Each track unit of an underwater crawler swings on two pins about a lengthwise axis. At the rear, something must carry the wheel beam from the plate that holds the swing bearing.

Requirements, from the swing axis:
- The bearing plate is upright and faces forward. The part is welded on that face, which extends to 72 outboard.
- The wheel beam's inboard face is 175 outboard. The beam is 60 high, from 50 below the axis to 10 above it.
- A fixed plate round the pin lies just ahead of the bearing. Its corners reach 22 from the axis, and the unit swings 18 degrees past it.
- Load: up to 2150 N upward at the track's middle, 195 outboard.
- It is under water for long periods and is then stored in frost.

This is a short cantilever, so a closed section the height of the beam suits it. I use 60 x 40 x 2 S355 tube, standing 60 high, sawn square and welded.

Its weakest place is where the bearing plate ends, 72 outboard. There the moment is 2150 N × 123 mm = 264 N m, which gives about 43 MPa. A 2 mm wall is enough.

The length comes from the inboard end. The tube could run right up to the axis for a longer weld, but the fixed plate round the pin sweeps a 22 mm radius there. Starting at 28 leaves 6 mm at every angle of swing, and still laps the bearing plate by 44. From there to the beam is 147 mm.

The beam closes the outer end. The inner end stays open, so water runs out and no drain hole is needed.

The part in build123d (millimetres):

```python
"""Rear arm, along z from its inboard end, which lies 28 outboard of the swing axis; y is upright, and its zero lies 20 below that axis."""

import math
from build123d import *

TRACK_O = 195  # middle of the track
BAND_IN = 120
DECK_L = 880
DECK_W = 366
RIM = (30, 20, 1.5, 3)  # tube: width, height, wall, corner
POST = (30, 30, 2, 3)
POST_Y, POST_L, POST_CUT = 78, 223, 35
TOOL_HOLE, TOOL_FIRST, TOOL_PITCH, TOOL_COUNT = 9, 29, 52.5, 4  # for M6 rivet nuts
BRACE = (20, 20, 1.5, 2)
BRACE_L, BRACE_ANGLE = 110, 30
VENT, DRAIN, DRAIN_END = 5, 8, 40  # every closed tube floods and drains, and is waxed inside through these holes after painting
STRINGER_L = DECK_L - 2 * RIM[0]
PLATE = 8  # bulkheads and all that carries a shock's bolt
WALL_O = 72
WALL_T = 5
WALL_END = -338
SHEET = 4  # tray, stays and wheel arms
BEAM = (40, 60, 2, 4)
DRIVE_ARM = (*BEAM[:2], 4, 8)  # thick-walled: the track's pull crosses it sideways
BEAM_H, BEAM_X = 55, (-302, 304)
DRIVE_ARM_X = (WALL_END - BEAM[0], BEAM_X[0] + BEAM[0])
REAR_ARM_O = 28
BEARING_O = TRACK_O - 1.5 * BEAM[0]  # face of the plate that holds the sprocket shaft's bearing, not the swing bearing's
COVER_O = 272
WHEEL_X, WHEEL_PITCH, WHEEL_COUNT = -208, 225, 3
STATIONS = [WHEEL_X + k * WHEEL_PITCH for k in range(WHEEL_COUNT)]
ROLLERS = [x + WHEEL_PITCH / 2 for x in STATIONS[:-1]]
ROLLER_D = 100
ROLLER_H = BAND_IN - ROLLER_D / 2
STUB_END = 16
CROSS_TUBE = (28, 4)
CROSS_AT = (286, 64)
BEAM_IN, BEAM_OUT = TRACK_O - BEAM[0] / 2, TRACK_O + BEAM[0] / 2
WALL_OUT = WALL_O + WALL_T
STAY_O = COVER_O - SHEET
CUT = Mode.SUBTRACT


def sin(angle):
    return math.sin(math.radians(angle))


def cos(angle):
    return math.cos(math.radians(angle))


def tube(section, length, start=0, end=0, across=(), down=(), front=()):
    """Rectangular tube along z, mitred at its ends, with holes (d, z, offset) through both walls along x, and (d, z) through the -y or the +x wall."""
    w, h, wall, r = section
    with BuildPart() as part:
        with BuildSketch(Plane.XY.offset(-w)):
            RectangleRounded(w, h, r)
            RectangleRounded(w - 2 * wall, h - 2 * wall, r - wall, mode=CUT)
        extrude(amount=length + 2 * w)
        split(bisect_by=Plane((0, 0, 0), z_dir=(-sin(start), 0, cos(start))))
        split(bisect_by=Plane((0, 0, length), z_dir=(sin(end), 0, -cos(end))))
        for d, z, offset in across:
            with Locations(Location((0, offset, z), (0, 90, 0))):
                Cylinder(d / 2, w, mode=CUT)
        for d, z in down:
            with Locations(Location((0, -h / 2, z), (90, 0, 0))):
                Cylinder(d / 2, 3 * wall, mode=CUT)
        for d, z in front:
            with Locations(Location((w / 2, 0, z), (0, 90, 0))):
                Cylinder(d / 2, 3 * wall, mode=CUT)
    return part.part


def rim_tube(length, mitre):
    return dict(section=RIM, length=length, start=mitre, end=-mitre, down=[(DRAIN, DRAIN_END), (DRAIN, length - DRAIN_END)])


def beam_tube(length, **more):
    return dict(section=BEAM, length=length, **more)


TOOL_HOLES = [TOOL_FIRST + k * TOOL_PITCH for k in range(TOOL_COUNT)]
TOW_L = 2 * POST_Y - POST[0]
TUBES = dict(
    deck_rail=rim_tube(DECK_L - RIM[0], -45),
    deck_end=rim_tube(DECK_W - RIM[0], -45),
    deck_stringer=rim_tube(STRINGER_L, 0),
    post=dict(section=POST, length=POST_L, end=-POST_CUT, front=[(TOOL_HOLE, z) for z in TOOL_HOLES]),
    tow_tube=dict(section=POST, length=TOW_L, down=[(DRAIN, TOW_L / 6), (DRAIN, 5 * TOW_L / 6)]),
    brace=dict(section=BRACE, length=BRACE_L, start=BRACE_ANGLE, end=BRACE_ANGLE - 90, across=[(VENT, BRACE_L / 3, 0)]),
    side_beam=beam_tube(BEAM_X[1] - BEAM_X[0], across=[*[(STUB_END, x - BEAM_X[0], ROLLER_H - BEAM_H) for x in ROLLERS], (CROSS_TUBE[0], CROSS_AT[0] - BEAM_X[0], CROSS_AT[1] - BEAM_H)]),
    drive_arm=dict(section=DRIVE_ARM, length=DRIVE_ARM_X[1] - DRIVE_ARM_X[0]),
    cradle_tube=beam_tube(BEARING_O - PLATE - WALL_OUT, across=[(VENT, (BEARING_O - PLATE - WALL_OUT) / 2, 0)]),
    rear_arm=beam_tube(BEAM_IN - REAR_ARM_O),
    stay_post=dict(section=POST, length=STAY_O - BEAM_OUT, across=[(VENT, (STAY_O - BEAM_OUT) / 2, 0)]))

result = tube(**TUBES['rear_arm'])
```
